- Job: hold a plastic track wheel away from a robot's frame and let it turn freely while its M4 axle screw is tightened hard.
- Datum: the face of the M4 nut on the frame side, z outward.
- Wheel: ABS, hub 28.7 mm long, inner end to run at z = 7.15, boss 8.2 mm across. Its bore is 6 mm at two lands, one at each end.
- End play: 0.6 mm in all, to cover moulding scatter.
- Far end: a 9 mm washer under the screw's head.
- Clamp force: 1.9 kN along the screw.
- Track pull: 28 N across the axle, acting at z = 30.
- The wheel turns at up to 350 rpm, dry.
- Make 8,000 a year.

If the screw clamped the wheel itself, its tightness would decide whether the wheel turned. So the collar runs on through the wheel as a sleeve, longer than the hub: from z = 7 to 36.3 it gives 29.3 mm for a 28.7 mm wheel.

The sleeve is 5.8 mm across, with 0.2 mm of play in the lands, and the 4.2 mm bore passes the screw. At its chamfered end, 5.5 mm across, the clamp gives 1,900 / 9.9 = 190 MPa, which half-hard C360 carries. Brass also turns cleanly and makes a smooth journal; it is nickel plated.

The collar is 6.5 mm across. The track's moment at the nut is 28 N x 30 mm = 0.84 N m, while the clamp keeps that face closed up to about 1.9 kN x 1.1 mm = 2.1 N m. An 8 mm flange, 0.8 mm thick, takes the wheel's inward thrust.

The model, in CadQuery:

```python
"""Spacer."""

import cadquery as cq

LEAD = 0.3  # lead-in chamfers
IDLER_L = 28.7
IDLER_BORE = 6
SPACER_D, SPACER_L, SPACER_BORE = 6.5, 7, 4.2
FLANGE_D, FLANGE_T = 8, 0.8  # takes the idler's inward thrust
SLEEVE_FIT, END_FLOAT = 0.2, (0.15, 0.45)  # the idler's play on the sleeve, at the flange, and at the washer, which comes nearer as the sleeve is clamped
SLEEVE_D, SLEEVE_END = IDLER_BORE - SLEEVE_FIT, SPACER_L + IDLER_L + sum(END_FLOAT)

bore, collar, flange, sleeve = SPACER_BORE / 2, SPACER_D / 2, FLANGE_D / 2, SLEEVE_D / 2
spacer = (
    cq.Workplane("XZ")
    .polyline([
        (bore, 0), (collar - LEAD, 0), (collar, LEAD), (collar, SPACER_L - FLANGE_T), (flange, SPACER_L - FLANGE_T), (flange, SPACER_L), (sleeve, SPACER_L),
        (sleeve, SLEEVE_END - 2 * LEAD), (sleeve - LEAD / 2, SLEEVE_END), (bore, SLEEVE_END)])
    .close()
    .revolve(360, (0, 0, 0), (0, 1, 0))
)

result = spacer
```
